The piston rod of a palm-sized oil damper leaves its aluminium cylinder through this part, which guides the rod, keeps the oil in and keeps sandy water out.

- Datum: the cylinder's top face, with depths downward.
- Cylinder: thread M17 x 1 to 4.5 mm, drilled 16 mm wide to a step at 6 mm, then a 14 mm bore with a tapered entry. Hard anodising afterwards closes the bore by 0.03 mm. An oil port opens in that bore from 11.9 mm down.
- Rod: 5.94 mm, hard-chromed, with a 15.5 mm stroke. Its eye moves above the top face, so nothing may stand out there.
- Oil pressure under the part is about 30 bar in normal use, and up to 130 with the damping set to its strongest.
- A standard rod wiper, 6 x 10 x 3 mm, is to be used.
- It can be unscrewed for new seals.
- Pool and sea water reach its outer face.
- Quantity: 300 a year.

The part is a flush screwed plug, 11.5 mm long, so it ends 0.4 mm short of the oil port. At 130 bar the oil pushes on the ring round the rod, about 126 mm², with 1.6 kN. Four millimetres of M17 thread carry that easily, so aluminium will do. It matches the cylinder, and hard anodising gives the bore a wearing face. The bore is turned to 6 mm and closes to 5.97 under the coat, which leaves the rod 0.03 mm.

A neck below the thread lands on the cylinder's step and fixes the depth. The nose, turned to 13.89 mm, carries one O-ring 9 mm down. The rod's O-ring sits 5.5 mm down, so the two grooves don't thin the same section. Both use 1.5 mm cord, squeezed by about a sixth.

The nose's size allows for the coats on both parts: it grows to 13.92 mm, and the cylinder's bore closes to 13.97, which leaves 0.05 mm. Turned to 13.95 mm, it would grow to 13.98 and be 0.01 mm too big to go in.

The wiper has a recess 10 mm across and 3 mm deep in the top. Two 1.5 mm holes take a pin spanner, as a hexagon would stand out. Nose, bore, grooves and thread are turned in one chucking, so they run true to each other.

CAD program (build123d, mm):

```python
"""Rod guide. z points up, and the cylinder's top face, from which the brief counts depths, lies at z = 45.5."""

from build123d import *

BLOCK_TOP = 45.5
ROD_D = 6
SLIDING_PLAY = 0.05
HARD_ANODISE_T = 0.03  # half of it grows outward
GUIDE_BORE = 14
GUIDE_THREAD_D, GUIDE_NOSE, GUIDE_SEAT, GUIDE_THREAD_L, GUIDE_SEAL_AT, ROD_SEAL_AT = 17, 34, 39.5, 4, 36.5, 40
WIPER_D = 10
WIPER_H = 3
SPANNER_HOLE_D, SPANNER_HOLE_AT, SPANNER_HOLE_L = 1.5, 6.5, 2
SEAL_GROOVE_W = 2
SEAL_GROOVE_H = 1.25
FINE_PITCH = 1


def half_section(points):
    """Half the section of a turned piece through points (radius, z); a third number is the radius of the arc that leads there."""
    with BuildSketch(Plane.XZ) as shape:
        with BuildLine():
            for start, end in zip(points, points[1:] + points[:1]):
                if len(end) > 2:
                    RadiusArc(start[:2], end[:2], end[2])
                else:
                    Line(start[:2], end)
        make_face()
    return shape.sketch


def seal_groove(d, z, width=SEAL_GROOVE_W, depth=SEAL_GROOVE_H):
    """Half the section of an O-ring's groove in a piston that runs in a bore d."""
    return half_section([(d / 2 - depth, z - width / 2), (d, z - width / 2), (d, z + width / 2), (d / 2 - depth, z + width / 2)])


def screwed_plug(thread_d, seat, top, thread_l, pitch=FINE_PITCH):
    """The outside of a flush plug from its top down: thread, then a neck that lands on the step below the tap's run-out."""
    r, lead = thread_d / 2, 0.7 * pitch
    return [(r - lead, top), (r, top - lead), (r, top - thread_l + lead), (r - lead, top - thread_l), (r - lead, seat)]


def guide_outside():
    """As turned, before anodising. The nose leaves room for its own coat and the cylinder bore's."""
    r = (GUIDE_BORE - SLIDING_PLAY) / 2 - HARD_ANODISE_T
    return [*screwed_plug(GUIDE_THREAD_D, GUIDE_SEAT, BLOCK_TOP, GUIDE_THREAD_L), (r, GUIDE_SEAT), (r, GUIDE_NOSE + 0.3), (r - 0.3, GUIDE_NOSE)]


with BuildPart() as guide:
    revolve(half_section([(ROD_D / 2, BLOCK_TOP), *guide_outside(), (ROD_D / 2, GUIDE_NOSE)]), Axis.Z)
    revolve(seal_groove(GUIDE_BORE, GUIDE_SEAL_AT), Axis.Z, mode=Mode.SUBTRACT)
    with Locations((0, 0, ROD_SEAL_AT)):
        Cylinder(ROD_D / 2 + SEAL_GROOVE_H, SEAL_GROOVE_W, mode=Mode.SUBTRACT)
    with Locations((0, 0, BLOCK_TOP)):
        Hole(WIPER_D / 2, WIPER_H)
        with PolarLocations(SPANNER_HOLE_AT, 2, 90):
            Hole(SPANNER_HOLE_D / 2, SPANNER_HOLE_L)

result = guide.part
```
